Background: the slewing drive of a shaft-spraying robot sits between two horizontal plates, and removable panels close the space round it. This panel closes one side and the cut corners at both ends of that side.

Heights count down from the upper plate's top face, widths from the panel's middle.

- Both plates are squares 455 mm across with cut corners; each flat is 312 mm long. The lower plate's underside is at 318 mm.
- Rails offer a flat face 228 mm from the axis, with M8 threads at ±112 mm, 33 and 288 mm down.
- The panels on the adjoining sides are flat, 312 mm wide, with their outer face 230 mm from the axis.
- A rain hood will cover 138 to 215 mm down. Vents of 30 cm² or more go under it, and must keep out stones over 10 mm.
- Wet, with rebound. 20 a year.

One sheet can cover the side and both corners, so no separate corner pieces are needed. It is 2 mm DC01, laser-cut and folded twice by 45°.

- The middle face is 316 mm wide, and each wing runs about 100 mm across its corner. The wings end some 1.5 mm short of the adjoining panels, so each panel comes off alone.
- At 317 mm high it overlaps the edges of both plates.
- The four holes are 10 mm for M8 bolts. The extra play takes up the error of welded rails.
- Three slots of 130 x 9 mm lie 161, 179 and 197 mm down, all behind the rain hood. They give 3 × 11.5 = 35 cm², and their 9 mm height keeps the stones out.

The folds also stiffen the thin sheet along its full height. Slots and holes are cut in the flat, before folding.

CAD program (OpenSCAD, mm):

```openscad
// Front skirt. z = 0 lies 650 mm above the upper plate's top face.

$fn = 96;

COARSE_8 = 10;  // clearance holes over welded parts
COVER_T = 2;
SKIRT_AF = 460;
SKIRT_FACE = 316;
SKIRT_TOP = -652;
SKIRT_H = 317;
SKIRT_SCREW_Y = 112;
SKIRT_SCREW_IN = 31;
VISOR_Z = -788;
VENT = [130, 9];
VENT_PITCH = 18;
SKIRT_SCREWS = [
    for (y = [-SKIRT_SCREW_Y, SKIRT_SCREW_Y],
         z = [SKIRT_TOP - SKIRT_SCREW_IN, SKIRT_TOP - SKIRT_H + SKIRT_SCREW_IN]) [y, z]
];

function arc(centre, r, from, to, steps = 12) = [
    for (i = [0 : steps])
        let (t = from + (to - from) * i / steps)
        centre + r * [cos(t), sin(t)]
];

// The section of the folded strip: a front face with a 45 degree flange at each side.
module strip(thickness, radius) {
    a = SKIRT_AF / 2;
    b = SKIRT_FACE / 2;
    outer_r = radius + thickness;
    bend_x = a - outer_r;
    bend_y = b - outer_r * tan(22.5);
    d = thickness * sin(45);

    polygon(concat(
        [[b + 1, 1 - a]],
        arc([bend_x, -bend_y], outer_r, -45, 0),
        arc([bend_x, bend_y], outer_r, 0, 45),
        [[b + 1, a - 1], [b + 1 - d, a - 1 - d]],
        arc([bend_x, bend_y], radius, 45, 0),
        arc([bend_x, -bend_y], radius, 0, -45),
        [[b + 1 - d, 1 - a + d]]
    ));
}

// Holes along x, through all.
module holes(diameter, points) {
    rotate([90, 0, 90])
        for (p = points)
            translate(p)
                cylinder(d = diameter, h = 2000, center = true);
}

module slot(size) {
    hull()
        for (side = [-1, 1])
            translate([side * (size[0] - size[1]) / 2, 0])
                circle(d = size[1]);
}

module skirt_vents() {
    rotate([90, 0, 90])
        linear_extrude(SKIRT_AF)
            for (k = [0 : 2])  // under the visor
                translate([0, VISOR_Z - VENT_PITCH * (k + 1.3)])
                    slot(VENT);
}

module front_skirt() {
    difference() {
        translate([0, 0, SKIRT_TOP - SKIRT_H])
            linear_extrude(SKIRT_H)
                strip(COVER_T, COVER_T);
        holes(COARSE_8, SKIRT_SCREWS);
        skirt_vents();
    }
}

front_skirt();
```
